Design the part that the key turns in a pin tumbler cylinder. Datum: its axis, x = 0 at the cam's middle, key entering from minus x.
- Body: 13 mm bore from x = -35 to -5, with a 14.2 mm recess 1.5 mm deep at the outer end.
- Retaining clip: 0.91 mm thick, 11.5 mm bore, bearing on the body at x = -5. End play 0.1 to 0.3 mm.
- Key: blade 2.66 mm thick, from 2 mm below the axis to 6.3 above, grooved along both sides with 90° vees rounded to 0.8 mm radius. Seen as the key enters, the left side (plus y) has one 1.1 mm deep at 4.2 mm above the axis and one 0.9 mm deep at 0.1 mm below it; the right side has one 1 mm deep at 1.6 mm above. Down to the lower edge, both sides are cut back 0.7 mm, the left from 0.4 mm below the axis and the right from 0.8 mm below. Its tip must reach x = -5.4, 30.4 mm from its shoulder.
- Six key pins, 2.9 mm thick with 118° points rounded to 0.5 mm radius, 4.6 to 7.1 mm long, pushed up from below at 5 mm behind the key's shoulder and then every 4 mm. With no key, the drivers under them must stand at least 0.8 mm in the plug.
- Clutch driver: 6.8 mm hub, two level wings 2.5 mm wide and 5.2 mm long, 0.8 mm below the axis. Rear face at x = -7.5 at rest; it slides 2.1 mm towards the cam.
- Cam: 13.1 mm bore riding on the plug's end, with a wall at x = -2.
- 2.5 N m; outdoors; 100,000 a year.

Most of this part is round, so it is turned from C360 brass bar, then drilled and milled. It runs on brass without rusting.

The journal is 12.95 mm for 0.05 mm of clearance. A 14 mm flange stops it inwards, and an 11.5 mm groove 1.1 mm wide takes the clip. The front face lies at x = -35.8, where the key's shoulder has to stop.

The keyway has one section from end to end and opens at the rim, so a broach can cut it. A conical lead-in guides the key.

The chambers are 3 mm and end in a point 1.8 mm above the axis. The longest key pin then rests with its lower end 5.4 mm below the axis, and its driver stands 1.1 mm in the plug.

In the tail, a 7 mm pocket and a 2.7 mm cross slot, both 5.3 mm deep, hold the clutch driver. Its wings lie 0.1 mm inside the end face at rest, clear of the cam.

The part in CadQuery (millimetres):

```python
"""Plug."""

from math import radians, sqrt, tan
import cadquery as cq

BARREL_D = 17
HALF = 35
GAP = 10
BORE_D, RECESS_DEPTH = 13, 1.5
PLUG_D = BORE_D - 0.05
FLANGE_D, FACE_PROUD, FACE_CHAMFER = 14, 0.8, 0.7
LEAD_IN_D, LEAD_IN_Z = 5, 3.2
TAIL_X, TAIL_CHAMFER = 2.2, 0.2
GROOVE_D, GROOVE_W, RELIEF_D = 11.5, 1.1, 12.5
END_PLAY = 0.16  # between flange and clip; the chambers line up in the middle of it
POCKET_D, PLUG_POCKET_X, CROSS_SLOT_W = 7, -7.5, 2.7
FACE_X = -HALF - FACE_PROUD
SEAT_X = HALF - RECESS_DEPTH + END_PLAY / 2
CODE = (3, 6, 4, 1, 2, 5)
CHAMBER_D, FIRST_PIN, PIN_PITCH = 3, 5, 4
CHAMBER_END_Z, POINT = 1.8, 118  # at rest even the shortest driver stands over 1 mm in the plug
POINT_SLOPE = tan(radians(90 - POINT / 2))
PIN_XS = [FACE_X + FIRST_PIN + k * PIN_PITCH for k in range(len(CODE))]
KEYWAY_FLOOR_Z = -2.2
KEY_T = 2.66
KEY_PLAY = 0.05
KEY_GROOVES, ROOT_R = [(1, 4.2, 1.1), (1, -0.1, 0.9), (-1, 1.6, 1)], 0.8  # wards with straight flanks
KEY_REBATES, REBATE_DEPTH = [(1, -0.4), (-1, -0.8)], 0.7
REBATE_W = 3.175
RING_D = 16.3
DRIVE_OFFSET = 0.8
CLIP_T = 0.91
GROOVE_X = GAP / 2 - END_PLAY / 2 - CLIP_T


def across(x):
    return cq.Workplane("YZ", origin=(x, 0, 0))


def key_ward(depth):
    """A ward as long as the keyway, its middle on the keyway's wall."""
    root_r = ROOT_R - KEY_PLAY
    corner_r = depth + root_r * (sqrt(2) - 1)
    return (
        across(FACE_X)
        .polygon(4, 2 * corner_r)
        .extrude(-FACE_X)
        .edges(">Y or <Y")
        .fillet(root_r)
    )


def keyway():
    """The blade's section with its play, open to the plug's rim."""
    wall_y = KEY_T / 2 + KEY_PLAY
    height = BARREL_D / 2 - KEYWAY_FLOOR_Z
    slot = (
        across(FACE_X)
        .center(0, KEYWAY_FLOOR_Z + height / 2)
        .rect(2 * wall_y, height)
        .extrude(-FACE_X)
    )
    for side, z, depth in KEY_GROOVES:
        slot = slot.cut(key_ward(depth).translate((0, side * wall_y, z)))
    for side, z in KEY_REBATES:
        rebate = (
            across(FACE_X)
            .center(side * wall_y, z - KEY_PLAY - REBATE_W / 2)
            .rect(2 * REBATE_DEPTH, REBATE_W)
            .extrude(-FACE_X)
        )
        slot = slot.cut(rebate)
    return slot


# flange, relief at the flange, running part, clip groove and tail
plug = (
    cq.Workplane("XY")
    .polyline(
        [
            (FACE_X, 0),
            (FACE_X, FLANGE_D / 2 - FACE_CHAMFER),
            (FACE_X + FACE_CHAMFER, FLANGE_D / 2),
            (-SEAT_X, FLANGE_D / 2),
            (-SEAT_X, RELIEF_D / 2),
            (-SEAT_X + GROOVE_W, RELIEF_D / 2),
            (-SEAT_X + GROOVE_W, PLUG_D / 2),
            (-GROOVE_X - GROOVE_W, PLUG_D / 2),
            (-GROOVE_X - GROOVE_W, GROOVE_D / 2),
            (-GROOVE_X, GROOVE_D / 2),
            (-GROOVE_X, PLUG_D / 2),
            (-TAIL_X - TAIL_CHAMFER, PLUG_D / 2),
            (-TAIL_X, PLUG_D / 2 - TAIL_CHAMFER),
            (-TAIL_X, 0),
        ]
    )
    .close()
    .revolve(360, (0, 0, 0), (1, 0, 0))
)

# pocket and cross slot in the tail
pocket = across(0).circle(POCKET_D / 2).extrude(PLUG_POCKET_X)
cross_slot = (
    across(0)
    .center(0, -DRIVE_OFFSET)
    .rect(RING_D, CROSS_SLOT_W)
    .extrude(PLUG_POCKET_X)
)
plug = plug.cut(pocket).cut(cross_slot)

lead_in = cq.Solid.makeCone(
    LEAD_IN_D / 2,
    0,
    LEAD_IN_D / 2 * POINT_SLOPE,
    pnt=cq.Vector(FACE_X, 0, LEAD_IN_Z),
    dir=cq.Vector(1, 0, 0),
)
plug = plug.cut(cq.Workplane(obj=lead_in))

point = CHAMBER_D / 2 * POINT_SLOPE
chamber = (
    cq.Workplane("XZ")
    .polyline(
        [
            (0, CHAMBER_END_Z),
            (CHAMBER_D / 2, CHAMBER_END_Z - point),
            (CHAMBER_D / 2, -PLUG_D),
            (0, -PLUG_D),
        ]
    )
    .close()
    .revolve(360, (0, 0, 0), (0, 1, 0))
)
for x in PIN_XS:
    plug = plug.cut(chamber.translate((x, 0, 0)))

plug = plug.cut(keyway())

result = plug
```
